Load fixtures are screwed to a transfer cart's deck at four points with M20 x 1.5 screws, so the deck needs 80 strong threads a year. Each sits in the upper wall of a steel box beam, 100 mm wide and 60 mm high with 6 mm walls, closed underneath. A 5 mm tread plate with a 28 mm hole lies on top of the beam and must lie flat. The screws are tightened to 100 N m, about 25 kN; an emergency stop adds roughly 3 kN of pull and 2 kN sideways.

Six millimetres of wall hold only four turns of an M20 x 1.5 thread, too few for a screw that is used again and again. A round boss welded into the wall gives 30 mm of thread instead and still leaves 24 mm under it in the beam, so longer screws can pass through.

The diameter of 32 mm leaves 6 mm of steel round the thread, and its rim supports the tread plate round the 28 mm hole. The weld lies in a 4 mm groove and is dressed flush, so the plate lies flat. Its face on the boss is π x 32 x 4 = 400 mm², and 28 kN load it with 70 MPa.

S355 matches a structural beam and welds well. The boss is sawn from round bar, drilled and tapped right through.

The part in FreeCAD (millimetres):

```python
"""Fixing boss. An M20 x 1.5 point for load fixtures, along X."""

import FreeCAD as App
import Part
from FreeCAD import Vector

FIXING_BOSS = (32, 30)
EAST = Vector(1, 0, 0)

d, length = FIXING_BOSS
start = Vector(-length / 2, 0, 0)

boss = Part.makeCylinder(d / 2, length, start, EAST)
hole = Part.makeCylinder(20 / 2, length, start, EAST)

result = boss.cut(hole)
Part.show(result)
```
